- Keeps a pair of ball bearings in the end block of a ball screw drive. The machine has two such drives.
- Datum: the screw's axis at the block's flat end face.
- The bearings' outer rings are 28 mm across and end flush with that face. Their flat rim runs from 25 to 28 mm. The inner ring is 17.1 mm across and turns.
- The screw, 16 mm across, passes through the middle and turns.
- The block has four M4 threads on a 31 mm square about the axis. Its face reaches at least 29 mm from the axis on every side.
- Worst thrust against the retainer: 530 N.
- Dry, enclosed place; 400 a year.

Only the outer ring may be touched. A 23 mm bore covers its whole flat rim and stays about 3 mm clear of the inner ring and 3.5 mm clear of the screw.

The thrust splits into about 133 N at each M4 screw. The screws sit 21.9 mm from the axis and the bearing's edge 14 mm, so the lever is about 8 mm. On a strip 15 mm wide and 3 mm thick that gives 133 × 8 / 22.5 = 47 MPa, which is low for 304.

A flat laser blank does it all in one cut: 46 mm square, with 6 mm corners and four 4.5 mm holes. It stays 6 mm inside the block's edge at the nearest sides. No machining is needed, because the block's face and the bearing rings set the position along the axis.

The model, in CadQuery:

```python
"""Bearing retainer."""

import cadquery as cq

CLEARANCE = {3: 3.4, 4: 4.5, 5: 5.5, 6: 6.6, 8: 9, 10: 11}  # ISO 273, medium

RETAINER_T = 3

result = (
    cq.Workplane("XY")
    .rect(46, 46)
    .extrude(RETAINER_T)
    .edges("|Z")
    .fillet(6)
    .faces(">Z")
    .workplane(origin=(0, 0, RETAINER_T))
    .hole(23)
    .rarray(31, 31, 2, 2)
    .hole(CLEARANCE[4])
)
```
